Each quadcopter pod needs a glowing cover underneath that carries a lamp and closes the gear space. Datum: rotor axis at the pod floor's upper face; x outboard, z up, mm.

- Floor: 0.9 thick, with a 24.9 hole. The pod's wall is at radius 13.07 and meets the floor in a 0.45 radius.
- Hold-down feet: at 0° and ±110°, radius 12.0 to 12.8, undersides at z 0.9.
- Lugs, passed from above: at ±55°, 4.3 wide, in to radius 12.5.
- Keys: two, inboard, 6.5 over both, from x −12.3 outward.
- Gear: radius 9.2, z 0.4 to 2.3; its hub reaches down to z −2.4.
- Pinion: radius 2.04 at x −10.68, down to z 0.5.
- Lamp board: 17.6 × 6.6 × 0.8, with 1.9 holes 12.8 apart, one 1.7 × 5 screw, and two 0.5 leads that leave toward the arm and must not touch the gear.

The ground is 54 below. Quantity: 400,000 a year.

Light must spread through the cover and the cover must survive landings on rough ground, so it is moulded in milky polypropylene with a wall of about 0.8 mm. It hangs 22.2 mm below the floor's upper face, well clear of the ground.

A 26 mm flange, 0.9 mm thick, lies on the pod floor and is trapped under the three feet, so it needs no fastener. It is cut away for the lugs. An inboard notch, 6.8 mm wide, takes the two keys, which set the cone's angle, and clears the pinion. A flat on the outboard edge gives the gate's mark room.

The lamp board lies at z −7, below the gear's hub, on one screw boss and one 1.6 mm peg. A wall 0.7 mm thick stands 0.6 mm outside the gear's teeth. The leads run behind it and leave through a 2.6 mm duct in the flange.

CAD program (CadQuery, mm):

```python
"""Lamp cone."""

import math
import cadquery as cq

WALL = 0.9
DRAFT = 0.6
POD_R = 14.9
LUG_ANGLE = 55
LUG_WIDE = 4
PILOT_D = 1.35
BOSS_D = 3.5
SHELL_SCREW = 5
CONE = [(12.3, 0), (11.7, -6), (9.9, -10.5), (7.2, -15), (4.4, -19.2), (2.4, -21.5), (0, -22.2)]
CONE_INSIDE = [(11.5, 0), (10.9, -5.85), (9.2, -10.1), (6.5, -14.55), (3.75, -18.75), (1.9, -20.85), (0, -21.4)]
CONE_FLANGE_R, CONE_NOTCH, CONE_NOTCH_DEEP = 13, 6.8, 0.8
CONE_CHAMFER, CONE_FLAT = 0.3, 12.5  # the chamfer clears the radius of the flange's seat; the flat takes the gate's mark
LAMP_BOARD = 0.8
LAMP_Z = -7
LAMP_POST = 6.4
LAMP_SCREW = SHELL_SCREW
LAMP_PEG_D = 1.6
SHIELD_ANGLE, SHIELD_R, SHIELD, SHIELD_WIDE, SHIELD_FLOOR, SHIELD_TOP = -144, 9.85, 0.7, 5.2, -2.2, 2.5  # the wall between the lamp's leads and the gear
DUCT_WIDE = 2.6  # the leads' way through the flange
LUGS = (-LUG_ANGLE, LUG_ANGLE)


def pin(d, root, tip, at=(0, 0)):
    """A round boss or core pin, d across at its tip and thicker toward its root."""
    high = abs(tip - root)
    grow = high * math.tan(math.radians(DRAFT))
    return cq.Workplane(obj=cq.Solid.makeCone(d / 2 + grow, d / 2, high, cq.Vector(*at, root), cq.Vector(0, 0, tip - root)))


def pilot(mouth, floor, at):
    """The cored hole for a thread-forming screw."""
    return pin(PILOT_D - 0.1, mouth, floor, at)


def rib(x0, x1, y0, y1, root, tip, draft=DRAFT):
    """A rib or pocket with these sizes at its tip, thicker toward its root."""
    high = abs(tip - root)
    grow = high * math.tan(math.radians(draft))
    plane = cq.Plane(((x0 + x1) / 2, (y0 + y1) / 2, root), (1, 0, 0), (0, 0, tip - root))
    return cq.Workplane(plane).rect(x1 - x0 + 2 * grow, y1 - y0 + 2 * grow).extrude(high, taper=draft)


def arc_piece(profile, wide, root, tip):
    """The part on +x of a ring of this profile, wide at its tip and wider toward its root."""
    ring = cq.Workplane("XZ").polyline(profile).close().revolve(360, (0, 0), (0, 1))
    return ring.intersect(rib(1, 2 * POD_R, -wide / 2, wide / 2, root, tip))


def turned(curve, *corners):
    """A hanging solid of revolution: a smooth curve from rim to tip, closed by straight lines through the corners."""
    return (
        cq.Workplane("XZ")
        .spline(curve, tangents=[(-0.03, -1), (-1, 0)])
        .polyline(corners, includeCurrent=True)
        .close()
        .revolve(360, (0, 0), (0, 1))
    )


def lead_shield():
    """A wall past the gear's teeth, shut toward the pinion. The leads enter behind it under the gear's level, and leave through the flange."""
    outside, wall, foot = SHIELD_R + SHIELD, CONE_INSIDE[1][0] + 0.3, CONE_INSIDE[2][1] + 0.5
    profile = [(SHIELD_R - 0.15, foot), (SHIELD_R + 0.05, foot), (wall, CONE_INSIDE[1][1]), (wall + 0.5, SHIELD_FLOOR), (outside + 0.06, SHIELD_FLOOR), (outside, SHIELD_TOP), (SHIELD_R, SHIELD_TOP)]
    end = rib(SHIELD_R, wall + 0.5, -SHIELD_WIDE / 2 - 0.1, SHIELD - SHIELD_WIDE / 2, SHIELD_FLOOR - 0.5, SHIELD_TOP)
    return arc_piece(profile, SHIELD_WIDE, foot - 1, SHIELD_TOP + 1).union(end).rotate((0, 0, 0), (0, 0, 1), SHIELD_ANGLE)


def lead_duct():
    duct = rib(SHIELD_R + SHIELD + 0.2, POD_R, -DUCT_WIDE / 2, DUCT_WIDE / 2, SHIELD_TOP, -CONE_NOTCH_DEEP)
    return duct.rotate((0, 0, 0), (0, 0, 1), SHIELD_ANGLE)


def cone_notch():
    """Clears the pinion and takes the shell's two keys."""
    return rib(-CONE_FLANGE_R - 2, -9, -CONE_NOTCH / 2, CONE_NOTCH / 2, WALL + 1, -CONE_NOTCH_DEEP)


room = (
    turned(CONE_INSIDE, (0, WALL + 1), (CONE_INSIDE[0][0] + 0.05, WALL + 1))
    .cut(pin(BOSS_D, -20, LAMP_Z, (0, LAMP_POST)))
    .cut(pin(LAMP_PEG_D + 1.2, -20, LAMP_Z, (0, -LAMP_POST)))
)
cone = (
    turned(CONE, (0, WALL), (CONE_FLANGE_R, WALL), (CONE_FLANGE_R, CONE_CHAMFER), (CONE_FLANGE_R - CONE_CHAMFER, 0))
    .cut(room)
    .union(pin(LAMP_PEG_D, LAMP_Z, LAMP_Z + 1.6, (0, -LAMP_POST)))
    .cut(pilot(LAMP_Z, LAMP_Z + LAMP_BOARD - LAMP_SCREW - 0.6, (0, LAMP_POST)))
    .union(lead_shield())
    .cut(cone_notch())
    .cut(lead_duct())
    .cut(cq.Workplane("YZ", origin=(CONE_FLAT, 0, 0)).rect(2 * POD_R, 2 * POD_R).extrude(POD_R - CONE_FLAT))
)
# the flange passes the shell's lugs
for angle in LUGS:
    lug = rib(CONE[0][0] + 0.05, POD_R, -LUG_WIDE / 2 - 0.4, LUG_WIDE / 2 + 0.4, -1, WALL + 1, 0)
    cone = cone.cut(lug.rotate((0, 0, 0), (0, 0, 1), angle))

result = cone
```
